- Neck of a robot's treatment head: joins a plastic ball knuckle to the head's bell, and is gripped by hand when the head is changed.
- Datum: centre of the ball, along the head's axis.
- Ball: 34 mm radius, with a flat at 24 mm; three M4 threads in the flat on a 20 mm circle. Away from the head it runs on as a 68 mm cylinder, at 45 degrees to the head's axis.
- Bell: M33 x 1.5 spigot, 10 mm long; its 36 mm shoulder seats at 102 mm, metal on metal.
- A 6 mm cable enters from the side at 82 mm, in a rubber relief for a 10 mm hole. Eight thin leads run on into the bell.
- Load: up to 120 N, any way, at 196 mm.
- Oil and wipes; warm and cold. 200 a year.

The bell must seat on metal and stay tight, so the neck is aluminium, turned from bar and painted, with the mouth's end face and the thread left bare.

A 5 mm floor lies on the ball's flat, with three clearance holes for the M4 screws. A side load of 120 N at 196 mm puts 120 x 0.172 = 21 N m on that joint. Tilting about the flat's edge, the worst screw pulls with about 370 N. Round the floor a skirt 72 mm across drops 8 mm over the ball and hides the joint.

From there the outside sweeps in to 44 mm, a comfortable grip. The bore is 31.5 mm, wide enough for the leads. At the cable hole bending is only about 3 MPa; the 6.25 mm wall is there to give the rubber relief a seat. The M33 x 1.5 thread runs to 12 mm below the mouth, so the bell reaches its shoulder before the thread ends.

CAD program (CadQuery, mm):

```python
"""Head sleeve."""

import cadquery as cq

KNUCKLE_FLAT = 24
GRIP_R = 22
OUTLET_AT = 82
SLEEVE_END = 102
NECK_THREAD = 33
FINE_PITCH = 1.5
SPIGOT_THREAD = 10
SLEEVE_FLOOR = 5
RELIEF_HOLE = 10
M4_CLEARANCE = 4.5
EDGE = 0.3  # chamfer on square outside corners


def threaded_mouth(thread, mouth):
    """Outline of the bore that takes the bell's threaded spigot, from the mouth down; the thread is drawn as a smooth bore of its full diameter."""
    r, end = thread / 2, mouth - SPIGOT_THREAD - 2
    return [
        (r + 0.2 + EDGE, mouth),
        (r + 0.2, mouth - EDGE),
        (r + 0.2, mouth - 1),
        (r, mouth - 1),
        (r, end),
        (r - FINE_PITCH / 2, end),
    ]


core, floor = (NECK_THREAD - FINE_PITCH) / 2, KNUCKLE_FLAT + SLEEVE_FLOOR

# Outline of radius and z
outline = [
    (5, KNUCKLE_FLAT),
    (26, KNUCKLE_FLAT),
    (33.5, KNUCKLE_FLAT - 8),
    (36 - EDGE, KNUCKLE_FLAT - 8),
    (36, KNUCKLE_FLAT - 8 + EDGE),
    (36, KNUCKLE_FLAT),
    (25, 46),
    (GRIP_R, 76),
    (GRIP_R, SLEEVE_END - EDGE),
    (GRIP_R - EDGE, SLEEVE_END),
    *threaded_mouth(NECK_THREAD, SLEEVE_END),
    (core, floor),
    (5, floor),
]

profile = cq.Sketch().polygon([*outline, outline[0]])
for corner, radius in [((36, KNUCKLE_FLAT, 0), 4), ((25, 46, 0), 40), ((GRIP_R, 76, 0), 60)]:
    profile = profile.reset().vertices(cq.selectors.NearestToPointSelector(corner)).fillet(radius)
profile = profile.reset()

sleeve = cq.Workplane("XZ").placeSketch(profile).revolve(360, (0, 0, 0), (0, 1, 0))

# Knuckle screws, through the floor
sleeve = (
    sleeve.copyWorkplane(cq.Workplane("XY", origin=(0, 0, KNUCKLE_FLAT)))
    .polarArray(10, 0, 360, 3)
    .circle(M4_CLEARANCE / 2)
    .cutBlind(SLEEVE_FLOOR)
)

# Head outlet, through one side of the grip
outlet = (
    cq.Workplane("YZ", origin=(0, 0, OUTLET_AT))
    .circle(RELIEF_HOLE / 2)
    .extrude(GRIP_R + 1)
    .rotate((0, 0, 0), (0, 0, 1), 15)
)

result = sleeve.cut(outlet)
```
